- Spindle of an optical encoder, turning at up to 3,000 rpm with a glass disc.
- Datum: the face that carries the disc; distances run toward the motor.
- Disc: 46 x 1, bore 8, 4 g. Its lines are 0.061 apart at 20 mm radius, so the pattern is centred under a camera, then glued.
- Bearings: two 686 with 6 mm bores and a 1.5 spacer between, glued on. The rear inner ring begins at 3 and the stack ends at 14.5.
- A fixed lip with an 11.4 bore ends 2 mm from the datum.
- Coupling: 6 mm bore, gripping from 15.5 to 22.5 by a set screw, at whatever angle phasing needs.
- Closed, warm space; no rust or flaking coating near the disc.
- 6,000 a year.

Disc and bearings must share one axis to a small part of 0.061 mm, which the centring under the camera sees to. The bearing seat and the hub's disc face are turned in one chucking, so that the face is square to the axis and the disc doesn't wobble. The material is 303 stainless, which cuts cleanly and needs only passivating.

The front is a plain 5.98 mm diameter, 19.5 mm long. It leaves 0.02 mm for glue in the bearings and runs on into the coupling. It has no flat, so the coupling can clamp at any angle.

A 7.8 mm collar meets only the bearing's inner ring and passes freely through the 11.4 mm lip. Behind it the hub widens to 18 mm and is 1.5 mm thick, which leaves 0.5 mm to the lip and gives the disc about 200 mm² of glued face.

The pilot is 7.9 mm in the disc's 8 mm bore. It only keeps the disc roughly in place; the 0.1 mm of play is the room in which the pattern is centred.

CAD program (build123d, mm):

```python
"""Encoder shaft. Its origin is on the face that carries the disc, and the motor lies toward -z.

The stations 211, 240 and 244.5 count from the motor's mounting face toward the disc.
"""

from build123d import *

lead_in = 0.5
coupling_at = 211
coupling_len = 18
coupling_hub = 7
encoder_at = 240  # the housing's rear face
housing_hub_h = 10
encoder_bearing = (6, 13, 5)  # 686, back to back
spacer_d, spacer_len = 7.8, 1.5  # between the inner rings; a wave washer pushes the outer rings apart with 10 N
encoder_seats = [encoder_at - housing_hub_h + k * (encoder_bearing[2] + spacer_len) for k in (1, 0)]
encoder_lip_at = encoder_seats[0] + encoder_bearing[2]
glue_gap = 0.02
spindle_d = encoder_bearing[0] - glue_gap
spindle_from, disc_hub_d, disc_hub_t = coupling_at + coupling_len - coupling_hub, 18, 1.5
disc_at = 244.5
disc_bore = 8
disc_t = 1
centring_play = 0.1  # room on the pilot in which the disc's pattern is centred to 0.002 before its glue is cured


def outline(points, plane=Plane.XZ):
    """A closed outline through (u, v), or (u, v, radius) for a rounded corner."""
    with BuildSketch(plane) as sketch:
        Polygon(*[p[:2] for p in points], align=None)
        for u, v, radius in (p for p in points if len(p) == 3):
            fillet(sketch.vertices().sort_by_distance((u, v, 0))[0], radius)
    return sketch.sketch


def room(contour, to_r=0):
    """The section between a turned contour of (radius, z) and another radius."""
    return outline([(to_r, contour[0][1]), *contour, (to_r, contour[-1][1])])


def step_up(d, z, way, edge=lead_in):
    """The chamfered start of a diameter d at station z, which runs on along way."""
    return [(d / 2 - edge, z), (d / 2, z + way * edge)]


spindle_collar_at, spindle_tip = encoder_lip_at - disc_at, spindle_from - disc_at
spindle_front = [*step_up(spindle_d, spindle_tip, 1, 0.3), (spindle_d / 2, spindle_collar_at), (spacer_d / 2, spindle_collar_at),
                 (spacer_d / 2, -disc_hub_t), (disc_hub_d / 2, -disc_hub_t), (disc_hub_d / 2, 0)]
spindle_rear = [*step_up(disc_bore - centring_play, disc_t + 0.5, -1, 0.3), ((disc_bore - centring_play) / 2, 0)]

with BuildPart() as part:
    revolve(room(spindle_front + spindle_rear[::-1]), Axis.Z)

result = part.part
```
